This tray closes the top of a robot's camera head and holds its plastic roof, a satellite antenna, the top of a front window and the two brackets of a safety edge's bar; 60 are needed a year, for use under a rain cover outdoors. From the frame's top edge, on which it lies and to which it is welded, and the frame's back: the frame is 600 mm wide and its sides run 260 mm forward, the roof's walls stand 599 mm apart inside at their lower edge, 12 mm up, lean in 3° and have M4 holes 24 mm up at 44 and 168 mm forward, and the window leans forward 19° with its back 296 mm forward and M4 holes 15 mm down, 80 mm off centre. Each bracket, 30 mm wide and 280 mm off centre, has M6 screws at 162 and 250 mm forward into tapped bars welded on below and may bear 235 N downward 95 mm ahead of them, and the antenna has M4 threads 40 mm apart about its lead, 144 mm forward on the centreline.

Everything at the top meets here at its own angle, and bent sheet gives each a face of its own. It is 5052, laser-cut and flanged.

The brackets set the thickness. With 235 N acting 95 mm ahead of the front screw and 88 mm between screws, the rear one pulls 254 N. Sheet of 2.3 mm between bracket and tapped bar takes that. Ahead of the side flanges the tray widens to the frame's full 600 mm.

- The side flanges stand up 32 mm and lean in 3°, flat against the roof's walls.
- The front flange hangs down 28 mm at the window's 19° and is only 192 mm wide, enough for its two screws.
- Pressed-in M4 nuts in all three let roof and window be screwed on from outside.
- Two openings of 200 x 180 mm save weight; the strip between them carries the antenna and a 12 mm hole for its lead.

The model, in build123d:

```python
"""Roof tray.

x points forward, y to the left, z up. The frame's back is at x = 326, its top edge at z = 1482 and the centreline at y = 0.
"""

import math
from functools import cache
from build123d import *

X, Y, Z = Vector(1, 0, 0), Vector(0, 1, 0), Vector(0, 0, 1)
SIDES = (-1, 1)
T23 = 2.28
CLEAR = {3: 3.4, 4: 4.5, 5: 5.5, 6: 6.6, 8: 9, 10: 11}  # clearance holes, ISO 273
CLINCH = {4: (5.4, 7.9, 2), 5: (6.4, 8.7, 2), 6: (8.7, 11, 4)}  # self-clinching nuts: shank, body, height
NUT_BAR_PITCH = 88
HEAD_TOP = 1305
CROWN_X = (326, 564)
CROWN_Y = 303
CROWN_LEAN = 19
GLASS = 3
CROWN_TOP_SCREW = (80, 1467)
TRAY_Z = 1482
TONGUE_X = 532
TONGUE_Y = 280
TONGUE_T = 8
HORN_X = 586
ROOF_Y = 302
ROOF_Z = (1494, 1552)
ROOF_WALL = 2.5
ROOF_DRAFT = 3
ROOF_SCREWS_X = (370, 494)
ROOF_SCREW_Z = 1506


def at(point, way=Z, x=None):
    """A place with its z axis along way."""
    return Location(Plane(origin=point, z_dir=way, x_dir=x))


def outline(points):
    """A face from corners (u, v) or (u, v, radius)."""
    ends, edges = [], []
    for a, b, c in zip([points[-1], *points], points, [*points[1:], points[0]]):
        p, r = Vector(*b[:2]), b[2] if len(b) > 2 else 0
        u, v = (Vector(*a[:2]) - p).normalized(), (Vector(*c[:2]) - p).normalized()
        half = math.radians(u.get_angle(v)) / 2
        back = r / math.tan(half) if r else 0
        ends.append((p + u * back, p + v * back))
        if r:
            edges.append(Edge.make_three_point_arc(p + u * back, p + (u + v).normalized() * (r / math.sin(half) - r), p + v * back))
    edges += [Edge.make_line(a[1], b[0]) for a, b in zip(ends, [*ends[1:], ends[0]]) if (a[1] - b[0]).length > 1e-6]
    return Face(Wire(edges))


def beside(points, t):
    """The line that runs at a distance t to the left of points."""
    p = [Vector(*q[:2]) for q in points]
    normals = [Z.cross((b - a).normalized()) for a, b in zip(p, p[1:])]
    return [tuple(q + (m + n) * (t / (1 + m.dot(n))))[:2] for q, m, n in zip(p, [normals[0], *normals], [*normals, normals[-1]])]


def bend_radius(t):
    return t if t < 3 else math.ceil(1.25 * t)


def bent(points, t, r=None):
    """The section of a bent sheet: points follow one of its faces, and the metal lies to their left."""
    r, far = r or bend_radius(t), beside(points, t)
    left = [(b[0] - a[0]) * (c[1] - b[1]) > (b[1] - a[1]) * (c[0] - b[0]) for a, b, c in zip(points, points[1:], points[2:])]
    near = [points[0], *[(*p, r + t * turn) for p, turn in zip(points[1:], left)], points[-1]]
    far = [far[0], *[(*p, r + t * (not turn)) for p, turn in zip(far[1:], left)], far[-1]]
    return outline([*near, *far[::-1]])


def pad(face, plane, depth, mode=Mode.ADD, both=False):
    """Extrudes a face or a list of corners from a plane, along its normal."""
    face = outline(face) if isinstance(face, (list, tuple)) else face
    extrude(plane * face, depth, dir=plane.z_dir, both=both, mode=mode)


def drill(places, d, depth=12):
    """Holes that reach depth to either side of each place."""
    with Locations(*places):
        Hole(d / 2, depth)


def window(places, length, width, r, depth=6):
    with BuildSketch() as opening:
        SlotOverall(length, width) if 2 * r >= width else RectangleRounded(length, width, r)
    for place in places:
        pad(opening.face(), Plane(place), depth, Mode.SUBTRACT, both=True)


def flange(a, b, up, t, height, angle=90):
    """Bends a flange toward up from the edge a to b, which has the sheet on its left and lies on the face away from up."""
    a, b = Vector(a), Vector(b)
    corner = (bend_radius(t) + t) * math.tan(math.radians(angle / 2))
    tip = (corner + height * math.cos(math.radians(angle)), height * math.sin(math.radians(angle)))
    along = (b - a).normalized()
    pad(bent([(-0.2, 0), (corner, 0), tip], t), Plane(origin=b, x_dir=along.cross(up), z_dir=-along), (b - a).length)


def deeper(places, depth, turned=False):
    """The same places further in along their axes; turned, they face the other way."""
    return [p * Location((0, 0, -depth), (180 * turned, 0, 0)) for p in places]


def clinch_holes(nuts):
    """Holes for a sheet's self-clinching nuts, which are listed by thread."""
    for d, places in nuts.items():
        drill(places, CLINCH[d][0], 3.2)


FOOT = 3


def feet(pitches, z=FOOT):
    """Two or four screw places of a unit."""
    return [at((x, y, z)) for x, y in sorted({(i * pitches[0] / 2, j * pitches[1] / 2) for i in SIDES for j in SIDES})]


LEAN = Vector(math.cos(math.radians(CROWN_LEAN)), 0, -math.sin(math.radians(CROWN_LEAN)))  # normal of the window's front
CROWN_FRONT = Plane(origin=(CROWN_X[1], 0, HEAD_TOP), x_dir=Y, z_dir=LEAN)
CROWN_IN_Y = CROWN_Y - GLASS
CROWN_TOP_HOLES = [Location(CROWN_FRONT) * Pos(s * CROWN_TOP_SCREW[0], (CROWN_TOP_SCREW[1] - HEAD_TOP) / LEAN.X, 0) for s in SIDES]
ROOF_SLOPE = math.tan(math.radians(ROOF_DRAFT))
ROOF_HOLES = [at((x, s * (ROOF_Y - ROOF_SLOPE * (ROOF_SCREW_Z - ROOF_Z[0])), ROOF_SCREW_Z), (0, s, ROOF_SLOPE)) for s in SIDES for x in ROOF_SCREWS_X]
TONGUE_PLACES, TONGUE_HOLES = [Pos(TONGUE_X, s * TONGUE_Y, TRAY_Z + T23) for s in SIDES], feet((NUT_BAR_PITCH, 0), TONGUE_T)
GNSS_PLACE, GNSS_SCREWS = Pos(470, 0, TRAY_Z + T23), (40, 0)
TRAY_NUTS = {4: [*deeper(ROOF_HOLES, ROOF_WALL + T23, True), *deeper(CROWN_TOP_HOLES, GLASS + T23, True)]}


@cache
def make_roof_tray():
    reach = 2 * T23 * math.tan(math.radians(45 + ROOF_DRAFT / 2))
    half = ROOF_Y - ROOF_WALL + ROOF_SLOPE * (ROOF_Z[0] - TRAY_Z) - reach
    top, lip = TRAY_Z + T23, CROWN_TOP_SCREW[0] + 16
    front = CROWN_X[1] - ((top - HEAD_TOP) * LEAN.Z + GLASS) / LEAN.X - 2 * T23 * math.tan(math.radians(45 + CROWN_LEAN / 2))
    with BuildPart() as tray:
        right = [(CROWN_X[0], -half), (524, -half), (524, -CROWN_IN_Y), (HORN_X, -CROWN_IN_Y), (front, 26 - CROWN_IN_Y)]
        pad([*right, *[(x, -y) for x, y in right[::-1]]], Plane.XY.offset(TRAY_Z), T23)
        for s in SIDES:
            flange(*[(x, s * half, TRAY_Z) for x in (520, 352)[::s]], Z, T23, 32, 90 + ROOF_DRAFT)
        flange((front, lip, top), (front, -lip, top), -Z, T23, 28, 90 + CROWN_LEAN)  # lies behind the window's upper edge
        window([at((465, s * 165, TRAY_Z), Z, X) for s in SIDES], 200, 180, 25)
        clinch_holes(TRAY_NUTS)
        drill([place * p for place in TONGUE_PLACES for p in TONGUE_HOLES], CLEAR[6])
        drill([GNSS_PLACE * p for p in feet(GNSS_SCREWS)], CLEAR[4])
        drill([GNSS_PLACE], 12)
    return tray.part


result = make_roof_tray()
```
